- Carries one 1,005 mm length of gear rack beside the top flange of a track's beam.
- Datum: the rack's back (x = 0, teeth toward -x), the flange's top (z = 0) and the rack's middle (y = 0).
- The flange begins at x = 13.5. The rack's underside must lie at z = 29.5, true to rail seats on the same beam.
- Rack holes at x = -13: four M10 screws at y = ±140 and ±420, two 8 mm dowels at y = ±465.
- Adjusting lugs, 15 mm thick, stand behind the rack from x = 2.
- Racks butt end to end. Bed joints fall within 9 mm of a rack joint, and this part may not cross them, because the bed's sections are welded separately.
- Load: 9.3 kN along the rack, 3.4 kN toward its back.
- Needed: 320 a year.

Welding would distort a finished face, so the seat goes on as sawn 45 x 32 mm S235 bar. It is milled after the bed's stress relief, in the rail seats' set-up. The cut takes 2.5 mm and leaves the rack at 29.5 mm. It runs 1 mm past the rack's back, so the rack can be shifted. The uncut strip behind carries the lugs.

The bar laps the flange by only 8 mm. Its holes therefore lie outside the flange: the M10 threads run right through, and a punch can reach the dowels from below. Each dowel hole is 16 mm deep at 8 mm, then 5 mm, so the dowel cannot drop. These holes are made through the rack once it is set. Two dowels alone would take 9.3 kN at 93 MPa.

At 960 mm, the seat ends about 23 mm short of each rack joint and stays clear of the bed joints.

The part in build123d (millimetres):

```python
"""Rack seat.

The origin is under the bar's middle, 1 mm from the rack's back toward the teeth: x here is the brief's x plus 1.
RACK_BACK_X and SEAT_X count from the middle of the track.
"""

from build123d import *

PUNCH_HOLE = 5
SEAT_STOCK = 2.5
RACK_BACK_X = -525
RACK_HOLE_X = -13  # from the rack's back
RACK_SCREWS, RACK_DOWELS, RACK_DOWEL_IN = (-420, -140, 140, 420), (-465, 465), 16
SEAT_X, SEAT_W, SEAT_T, SEAT_L = -526, 45, 32, 960
SEAT_HOLE_X = RACK_BACK_X + RACK_HOLE_X - SEAT_X
SEAT_STEP_X = RACK_BACK_X + 1 - SEAT_X
Z = Vector(0, 0, 1)
ON_FLOOR = (Align.CENTER, Align.CENTER, Align.MIN)


def block(x0, x1, y0, y1, z0, z1, mode=Mode.ADD):
    with Locations(((x0 + x1) / 2, (y0 + y1) / 2, (z0 + z1) / 2)):
        Box(abs(x1 - x0), abs(y1 - y0), abs(z1 - z0), mode=mode)


def bores(d, starts, way, length):
    with Locations(*[Plane(p, z_dir=way) for p in starts]):
        Cylinder(d / 2, length, align=ON_FLOOR, mode=Mode.SUBTRACT)


def holes(d, points, top, depth):
    bores(d, [(x, y, top) for x, y in points], -Z, depth)


def dowel_seats(d, points, floor):
    """Holes from above with a shoulder that keeps the dowel from dropping through; a punch reaches it from below."""
    with Locations(*[(x, y, floor) for x, y in points]):
        CounterSinkHole(PUNCH_HOLE / 2, d / 2, counter_sink_angle=118)


with BuildPart() as seat:
    Box(SEAT_W, SEAT_L, SEAT_T, align=ON_FLOOR)
    block(-SEAT_W / 2, SEAT_STEP_X, -SEAT_L / 2, SEAT_L / 2, SEAT_T - SEAT_STOCK, SEAT_T, Mode.SUBTRACT)
    holes(10, [(SEAT_HOLE_X, y) for y in RACK_SCREWS], SEAT_T, SEAT_T)
    dowel_seats(8, [(SEAT_HOLE_X, y) for y in RACK_DOWELS], SEAT_T - SEAT_STOCK - RACK_DOWEL_IN)

result = seat.part
```
